You are designing the lower fore-and-aft member of an aircraft's welded aluminium frame, one on each side. It passes the landing load into the frame.

Positions are along the member, forward positive, from the craft's datum. Posts 30 mm square are welded on top at −675, −340, 80 and 500, and cross ties 30 mm square on the inner face at the same places. Diagonals of 20 mm land beside the posts at −675 and 80. Below hang two landing-gear clamps, each 90 mm long and held by two M8 bolts from above: at −444 and −376, and at 396 and 464. The bolts pass through 12 mm spacer tubes, so that they can be drawn tight. Bought plastic caps for 30 mm square tube close the ends.

A hard touchdown pushes each clamp up with 5.2 kN. Make 40 a year.

The front clamp is the hard case: it pushes up between posts 420 mm apart. Taking that bay as simply supported, with half of 5.2 kN at each bolt, the bending moment peaks at the bolt at 396, at 274 N m.

I use 30 × 30 × 2.5 mm box section in 6061-T6, the same width as posts and ties, so that the welds meet flush faces. At that bolt hole the section modulus is 1565 mm³ and the stress 274,000 / 1565 = 175 MPa, where the alloy keeps about 240. The bolt at 464 is tighter: 100 MPa, 21 mm from a weld that leaves about 110.

The tube is sawn square to 1205 mm, from −690 to 515, so its ends are flush with the outer posts. Four 12.1 mm holes run right through from top to bottom for the spacer tubes. The ends stay open until the caps go in, so the rail needs no vent for welding.

The model, in build123d:

```python
"""Rail."""

import math
from build123d import *

SIDES = (-1, 1)  # left, right
Y = Vector(0, 1, 0)
Z = Vector(0, 0, 1)
RIVET_NUT_D = 9
ARCH_Y = (-410, 430)
SADDLE_BOLTS = 68
BEAM_Y, BEAM_Z, BEAM_HALF, BEAM, BEAM_WALL = 730, 726, 285, 80, 5
BEAM_IN = BEAM_Y - BEAM / 2
BEAM_UNDER = BEAM_Z - BEAM / 2
BEAM_NUT_X, BEAM_NUT_Z = 100, -20
LEAD_HOLE, LAMP_LEAD_HOLE, LAMP_LEAD_X = 32, 8, 232
LONGERON_X, LONGERON_WALL = 265, 4
TUBE, TUBE_WALL = 30, 2.5  # square tube of rails, posts and ties
RAIL_X, RAIL_Z = 215, 350
RAIL_TOP = RAIL_Z + TUBE / 2
POST_Y = (-675, -340, 80, 500)
POST_LEAN = math.degrees(math.atan2(LONGERON_X - RAIL_X, BEAM_UNDER - RAIL_TOP))
BRACE, BRACE_WALL, BRACE_GAP = 20, 2, 3  # diagonals in the plane of the posts
FLOOR_Z = 600
FLOOR_BOLT_X = (130, 190)
CRUSH_HOLE = 12.1
ROLL_Y = -530
ROLL_KNEE_Z, ROLL_TOP = 960, (122, 1385)
FOOT_BOLTS = 84
STRUT_Z = 1050
STRUT_Y = -710
STRUT_SCREWS = 44
ARM_SWEEP = 30
ARM_RISE = 3
LAMP_HOLE_Z = 14
CONTROL_Y = 156
SWITCH_Y = 266
CONSOLE_BOLT_Y = (CONTROL_Y, SWITCH_Y)
ESC_X = (-156, -52, 52, 156)


def cos(degrees):
    return math.cos(math.radians(degrees))


def tan(degrees):
    return math.tan(math.radians(degrees))


def facing(point, way):
    """A place at the point whose z points that way."""
    return Plane(point, z_dir=way).location


def drilled(places, diameter, depth):
    """Holes of this depth, each running down its place's z."""
    return [place * Solid.make_cylinder(diameter / 2, depth, Plane.XY.offset(-depth)) for place in places]


def square_tube(width, height, wall, start, end):
    """Box section along x."""
    with BuildPart(mode=Mode.PRIVATE) as piece:
        with BuildSketch(Plane.YZ.offset(start)):
            Rectangle(width, height)
            Rectangle(width - 2 * wall, height - 2 * wall, mode=Mode.SUBTRACT)
        extrude(amount=end - start)
    return piece.part


SADDLE_HOLES = [(side * RAIL_X, y + end * SADDLE_BOLTS / 2) for y in ARCH_Y for side in SIDES for end in SIDES]


def roll_bar_x(z):
    return LONGERON_X + (ROLL_TOP[0] - LONGERON_X) * (z - ROLL_KNEE_Z) / (ROLL_TOP[1] - ROLL_KNEE_Z)


STRUT_X = roll_bar_x(STRUT_Z)
STRUT_HOLES = [(side * STRUT_X + end * STRUT_SCREWS / 2, STRUT_Y) for side in SIDES for end in SIDES]
BEAM_HOLES = [([facing((x, 0, -BEAM / 2), -Z) for x in ESC_X], LEAD_HOLE, BEAM_WALL),
    ([facing((side * BEAM_NUT_X, BEAM / 2, BEAM_NUT_Z), Y) for side in SIDES], RIVET_NUT_D, BEAM),
    ([facing((side * LAMP_LEAD_X, -BEAM / 2, LAMP_HOLE_Z), -Y) for side in SIDES], LAMP_LEAD_HOLE, BEAM_WALL),
    ([Pos(x, -y - BEAM_Y, BEAM / 2) for x, y in STRUT_HOLES], RIVET_NUT_D, BEAM_WALL)]
LONGERON_BOLT_Y = [*(ROLL_Y + end * FOOT_BOLTS / 2 for end in SIDES), *CONSOLE_BOLT_Y]
LONGERON_HOLES = [([Pos(y, 0, BEAM / 2) for y in LONGERON_BOLT_Y], CRUSH_HOLE, BEAM)]
RAIL_HOLES = [([Pos(y, 0, TUBE / 2) for x, y in SADDLE_HOLES if x > 0], CRUSH_HOLE, TUBE)]
TIE_HOLES = [([Pos(side * x, 0, TUBE / 2) for side in SIDES for x in FLOOR_BOLT_X], RIVET_NUT_D, TUBE_WALL)]
RAIL_ENDS = (POST_Y[0] - TUBE / 2, POST_Y[-1] + TUBE / 2)
POST_L, HANGER_L = ((BEAM_UNDER - z) / cos(POST_LEAN) for z in (RAIL_TOP, FLOOR_Z - TUBE))
LOWER_TIE_HALF = RAIL_X - TUBE / 2
UPPER_TIE_HALF = RAIL_X + (FLOOR_Z - TUBE / 2 - RAIL_TOP) * tan(POST_LEAN) - TUBE / 2 / cos(POST_LEAN)


def sawn(width, height, wall, start, end, cuts=((0, 0), (0, 0)), holes=()):
    """A length of box section. Each cut moves along x by tan(mitre) y + tan(bevel) z."""
    with BuildPart() as tube:
        add(square_tube(width, height, wall, start - height, end + height))
        for x, (mitre_angle, bevel), keep in zip((start, end), cuts, (Keep.TOP, Keep.BOTTOM)):
            split(bisect_by=Plane((x, 0, 0), z_dir=(1, -tan(mitre_angle), -tan(bevel))), keep=keep)
        for places, diameter, depth in holes:
            add(drilled(places, diameter, depth), mode=Mode.SUBTRACT)
    return tube.part


def brace(bay):
    """A diagonal from rail to longeron between two posts this far apart; its oblique ends stop just short of both."""
    clear = bay - TUBE - 2 * BRACE_GAP
    slope = math.degrees(math.atan2(clear, POST_L) - math.asin(BRACE / math.hypot(clear, POST_L)))
    cut = (slope, -math.degrees(math.atan(tan(POST_LEAN) / cos(slope))))
    return BRACE, BRACE, BRACE_WALL, 0, POST_L / cos(slope), (cut, cut), []


BEAM_BEVEL = math.degrees(math.atan(tan(ARM_RISE) / cos(ARM_SWEEP)))
FRAME_TUBES = {
    "Cross beam": (BEAM, BEAM, BEAM_WALL, -BEAM_HALF, BEAM_HALF, ((ARM_SWEEP, BEAM_BEVEL), (-ARM_SWEEP, -BEAM_BEVEL)), BEAM_HOLES),
    "Longeron": (TUBE, BEAM, LONGERON_WALL, -BEAM_IN, BEAM_IN, ((0, 0), (0, 0)), LONGERON_HOLES),
    "Rail": (TUBE, TUBE, TUBE_WALL, *RAIL_ENDS, ((0, 0), (0, 0)), RAIL_HOLES),
    "Post": (TUBE, TUBE, TUBE_WALL, 0, POST_L, ((0, -POST_LEAN), (0, -POST_LEAN)), []),
    "Hanger": (TUBE, TUBE, TUBE_WALL, 0, HANGER_L, ((0, -POST_LEAN), (0, -POST_LEAN)), []),
    "Rear brace": brace(POST_Y[1] - POST_Y[0]),
    "Brace": brace(POST_Y[2] - POST_Y[1]),
    "Lower tie": (TUBE, TUBE, TUBE_WALL, -LOWER_TIE_HALF, LOWER_TIE_HALF, ((0, 0), (0, 0)), []),
    "Upper tie": (TUBE, TUBE, TUBE_WALL, -UPPER_TIE_HALF, UPPER_TIE_HALF, ((0, -POST_LEAN), (0, POST_LEAN)), TIE_HOLES)}

result = sawn(*FRAME_TUBES['Rail'])
```
